Pressing this button frees a drone's folding arm.

Heights are from the top plate's upper face, on the fold axis.
- The plate is 2 mm thick with a 25 mm opening. Below it is a 24.6 mm recess, its floor at −4.7 mm.
- The arm's journal ends at −4.7 mm, with an 8.2 mm guide hole down its middle.
- Under that lies the lock bar, its top at −6.5 mm when locked. It has an M3 thread and moves 3 mm down, where the arm stops it.

Requirements:
- Works under a gloved thumb, at about 13 N.
- Its face flush with the plate when locked, visibly sunk when not.
- Never bottoms before the bar does.
- Stays on the bar for good.
- Outdoor use; 1,800 a year.

Everything here is round and lightly loaded, so it is turned from aluminium 6061-T6 bar and anodised.

A 24 mm disc gives a gloved thumb a broad target and clears the recess by 0.3 mm all round. Its thickness follows from the travel. With the top flush, 4.7 mm lies above the journal and 3 mm of that is stroke. A 1.5 mm disc would leave 0.2 mm. That is too little: at ISO 2768-m the stem and the bar may each be 0.1 mm short and the journal 0.2 mm high, and the disc would then land 0.2 mm too soon. The disc is therefore 1 mm thick, which leaves 0.7 mm, and still 0.3 mm at those limits.

An 8 mm stem reaches 5.5 mm down to the bar, with 0.2 mm of clearance in its guide. A 0.4 mm radius joins it to the disc. One M3 screw through a 3.2 mm hole clamps the stem to the bar, and is precoated with thread lock so that it stays. Its button head stands 1.65 mm above the disc's flush face. The rim and the stem's foot are chamfered by 0.3 mm, which helps the stem to enter.

CAD program (CadQuery, mm):

```python
"""Lock disc. Its stem is screwed to the lock bar for good. It lies flush with the top plate while the arm is locked, and sunk while it is not.
The origin is on the disc's underside, 1 mm below the top plate's upper face while the arm is locked."""

import cadquery as cq

M3_CLEAR = 3.2
PLATE_SPACER_L = 40
PLATE_T = 2
BLOCK_AF = 28
PAD_Z = BLOCK_AF / 2
FLANGE_T = 1
LOCK_H = 3.5
LOCK_TRAVEL = 3
DISC_D = 24
DISC_T, DISC_EDGE, STEM_D, STEM_ROOT = 1, 0.3, 8, 0.4  # thin enough that the pressed bar stops before the disc lands
DECK_Z = -PAD_Z - FLANGE_T  # upper face of the frame's bottom plate; this and the next three heights are from the arm tube's axis
TOP_Z = DECK_Z + PLATE_SPACER_L
LOCK_Z = PAD_Z + LOCK_TRAVEL
DISC_Z = TOP_Z + PLATE_T - DISC_T
STEM_L = DISC_Z - LOCK_Z - LOCK_H

stem = cq.Workplane("XY").circle(STEM_D / 2).extrude(-STEM_L)

disc = (
    cq.Workplane("XY")
    .circle(DISC_D / 2)
    .extrude(DISC_T)
    .union(stem)
    .faces("|Z")
    .faces("<Z[1]")
    .edges(cq.selectors.RadiusNthSelector(0))
    .fillet(STEM_ROOT)
    .edges("<Z or >Z")
    .chamfer(DISC_EDGE)
    .faces(">Z")
    .workplane(origin=(0, 0, 0))
    .hole(M3_CLEAR)
)

result = disc
```
